At each corner of a pallet shuttle one part must hold a guide bush for the rising lid inside the frame and a guide roller outside it. Measure outward from the bush's axis. The bush is 32 mm in outside diameter and 20 mm long, including a 3.5 mm flange that rests on top. The frame's side plate, 8 mm steel, lies from 54 to 62 mm; the part passes through it and is fixed there. The roller, 50 mm across, hangs underneath at 120 mm on an M10 screw, its mid-height 9.5 mm below the part. The rail's face is at 149 mm and may come 4 mm nearer. Allow 1.7 kN inward on the roller. A strut at 122 mm meets the part 25 mm from its centre line and pushes with 1.1 kN along the lane. Build rate: 600 a year.

A plain bar through the side plate does both jobs and keeps bush and roller on one piece. It is cut by laser from 20 mm S355, 162 by 50 mm, and ends 12 mm short of the rail's face.

The thickness takes the bush's 16.5 mm body and gives the M10 screw 20 mm of thread. The width leaves 9 mm of steel each side of the 32 mm bore.

The roller's push acts 19.5 mm below mid-thickness: 1.7 kN × 19.5 mm = 33 N·m, about 10 MPa at the side plate. The strut adds 1.1 kN × 60 mm = 66 N·m the stiff way, 8 MPa.

The arm is welded into the side plate. That would pull a finished bore out of place, so bore and thread are cut afterwards, in a jig on the welded frame. A 0.5 mm chamfer leads the bush in.

The model, in build123d:

```python
"""Corner arm. Passes through the side plate: guide bush inboard, at its origin, and guide roller outboard."""

import math
from build123d import *

DECK_X = 340
ARM_T = 20
ARM_W = 50
BUSH_OD = 32
ROLLER_X = 460


def outline(*corners):
    """A face through the corners (u, v); a third number rounds that corner."""
    area = sum(a[0] * b[1] - b[0] * a[1] for a, b in zip(corners, corners[1:] + corners[:1]))
    corners = corners if area > 0 else corners[::-1]
    turns = []
    for before, corner, after in zip(corners[-1:] + corners[:-1], corners, corners[1:] + corners[:1]):
        point, radius = Vector(*corner[:2]), corner[2] if len(corner) > 2 else 0
        back, on = (Vector(*before[:2]) - point).normalized(), (Vector(*after[:2]) - point).normalized()
        half = math.acos(max(-1, back.dot(on))) / 2
        run = radius / math.tan(half)
        crown = point + (back + on).normalized() * (radius / math.sin(half) - radius) if radius else None
        turns.append((point + back * run, crown, point + on * run))
    edges = []
    for (start, crown, end), following in zip(turns, turns[1:] + turns[:1]):
        if crown is not None:
            edges.append(Edge.make_three_point_arc(start, crown, end))
        if (following[0] - end).length > 1e-6:
            edges.append(Edge.make_line(end, following[0]))
    return Face(Wire(edges))


def holes(d, *places):
    with Locations(*places):
        Circle(d / 2, mode=Mode.SUBTRACT)


reach = ROLLER_X - DECK_X
with BuildPart() as arm:
    with BuildSketch():
        add(outline((-ARM_W / 2, -ARM_W / 2, 12), (reach + 17, -ARM_W / 2, 4), (reach + 17, ARM_W / 2, 4), (-ARM_W / 2, ARM_W / 2, 12)))
        holes(10, (reach, 0))  # M10
    extrude(amount=-ARM_T)
    CounterSinkHole(BUSH_OD / 2, BUSH_OD / 2 + 0.5, counter_sink_angle=90)

result = arm.part
```
